- The digging floor of a toy excavator's bucket. It scoops and carries 20 g of beads or rice.
- Datum: centre of the panel, u toward the digging edge.
- Bucket sides: two 3 mm plates, inner faces 21.5 mm either side of the centre line. Each has one slot, 14.8 x 2.92 mm, centred on the datum and lying along u.
- Neighbouring panel: 3 mm thick. Its middle plane meets this one's at u = -15, turned by 46°. The two must not collide.
- Room toward the edge: to u = +16.
- Load: up to 19 N when the bucket is driven against something hard.
- Pressed together by a child, without glue.
- 20,000 a year; no dedicated tooling.

A scooping load of 19 N is small for a panel this short, so the lightest simple plate will do. In 3 mm plywood, with the whole force at mid-span, bending is 19 x 46 / 4 / 43 mm³ = 5 MPa.

The panel is 43 mm wide and butts against both sides. One tab on each side, 15 mm long, passes through the side plate and grips a slot 0.2 mm shorter. Its 0.5 mm lead-ins help when several panels have to enter one side together.

The length is 28.6 mm, so each end stays 0.7 mm inside the 30 mm pitch. At a 46° corner two 3 mm plates need 1.5 x tan 23° = 0.64 mm each, so square laser-cut edges clear without a bevel. On the inside that leaves a gap of about 0.1 mm, too small for beads or rice.

The part in FreeCAD (millimetres):

```python
"""Bucket floor. X is u; the origin is the middle of the lower face, half a sheet below the datum."""

import FreeCAD as App
import Part
from FreeCAD import Vector

SHEET = 3  # set to the measured thickness of each batch
LEAD = 0.5  # lead-in on tabs
BUCKET_Y = 23
SCOOP_PITCH = 30
SCOOP_TAB = 15
PANEL_SETBACK = 0.7  # of each panel's ends from the corners


def tongue(length, span):
    """A strip along Y whose two ends are tabs with lead-ins."""
    x = length / 2
    y = span / 2
    points = [
        Vector(-x + LEAD, -y, 0),
        Vector(x - LEAD, -y, 0),
        Vector(x, -y + LEAD, 0),
        Vector(x, y - LEAD, 0),
        Vector(x - LEAD, y, 0),
        Vector(-x + LEAD, y, 0),
        Vector(-x, y - LEAD, 0),
        Vector(-x, -y + LEAD, 0),
    ]
    return Part.Face(Part.makePolygon(points + points[:1]))


pitch = SCOOP_PITCH
tab = SCOOP_TAB

length = pitch - 2 * PANEL_SETBACK
width = 2 * BUCKET_Y - SHEET
panel = Part.makeBox(length, width, SHEET, Vector(-length / 2, -width / 2, 0))
strip = tongue(tab, 2 * BUCKET_Y + SHEET).extrude(Vector(0, 0, SHEET))
panel = panel.fuse(strip).removeSplitter()

result = panel
Part.show(result)
```
